Two chain sheaves hang outside the cheeks of a lift crosshead, one on each side, and share one axle. Please design it; 150 a year.

All widths are from the crosshead's middle. The cheeks occupy 31.2 to 46.2 mm on both sides and have 35.2 mm holes. Outside each cheek comes a stack 42 mm wide: a roller bearing of 35 mm bore between two spacers. About 1 mm of shim follows, to take up the cheeks' rolled thickness. The stack must be kept from sliding off and be removable with hand tools.

At relief pressure each sheave pulls down with 45 kN at 67.2 mm. The axle does not need to turn. When the fork carriage is propped up for service, its lugs pass the axle's ends at 101 mm, so stay inside that. The bearings are sealed and the surroundings dry.

Each sheave overhangs its cheek. From the cheek's middle to the sheave is 28.5 mm, so 45 kN gives 1.28 kN m. At 34.96 mm diameter that is about 305 MPa, and the bearing's bore allows no thicker axle. Plain carbon steel would be close to yield, so the axle is 42CrMo4.

It is turned to one diameter from end to end, which lets it slide through both cheeks and both bearings from either side. A circlip at each end holds the stacks. A bolted end plate would need threads and more length, while a circlip needs only a 33 mm groove, 1.6 mm wide.

The grooves start 89.3 mm from the middle: 46.2 for the cheek, 42 for the stack, 1 for the shim and 0.1 of play. Nearly four millimetres of shaft remain outside each groove. The axle ends at 94.8 mm, 6 mm clear of the passing lugs.

The part in FreeCAD (millimetres):

```python
"""Sheave axle."""

import FreeCAD as App
import Part
from FreeCAD import Vector

SHIM_T = 1  # between each stack and its circlip
SHEAVE_BORE = 35
SPACER_W = 3
SHEAVE_BEARING = (SHEAVE_BORE, 62, 36)
SHEAVE_SPAN = SHEAVE_BEARING[2] + 2 * SPACER_W
CROSSHEAD_IN = 31.2
CROSSHEAD_T = 15


def turned(*profile):
    """A body of revolution about Z through (diameter, z); a third number is a chamfer."""
    corners, points = [Vector(p[0] / 2, 0, p[1]) for p in profile], []
    for k, p in enumerate(profile):
        if len(p) > 2:
            for w in (corners[k - 1], corners[(k + 1) % len(corners)]):
                points.append(corners[k] + (w - corners[k]).normalize() * p[2])
        else:
            points.append(corners[k])
    face = Part.Face(Part.makePolygon(points + points[:1]))
    return face.revolve(Vector(0, 0, 0), Vector(0, 0, 1), 360)


CIRCLIPS = {20: (19, 1.2, 4, 2.6, 2, 4, 3.6), 35: (33, 1.5, 5.6, 3.9, 2.5, 5, 5)}  # DIN 471: groove, thickness, lug height, ring width, hole, lug width, gap


def clip_end(d, z):
    """A shaft's end with a circlip groove from z up."""
    groove, t = CIRCLIPS[d][:2]
    return [(d - 0.04, z), (groove, z), (groove, z + t + 0.1), (d - 0.04, z + t + 0.1), (d - 0.04, z + t + 4, 0.8), (0, z + t + 4)]


def clipped_axle(d, half):
    end = clip_end(d, half)
    return turned(*((c[0], -c[1], *c[2:]) for c in end[::-1]), *end)


CROSSHEAD_OUT = CROSSHEAD_IN + CROSSHEAD_T
PULLEY_GROOVE_Y = CROSSHEAD_OUT + SHIM_T + 0.1  # thinner or thicker shims under the circlips take up the cheeks' rolled thickness
SHEAVE_GROOVE_Y = PULLEY_GROOVE_Y + SHEAVE_SPAN


def make_sheave_axle():
    return clipped_axle(SHEAVE_BORE, SHEAVE_GROOVE_Y)


result = make_sheave_axle()
Part.show(result)
```
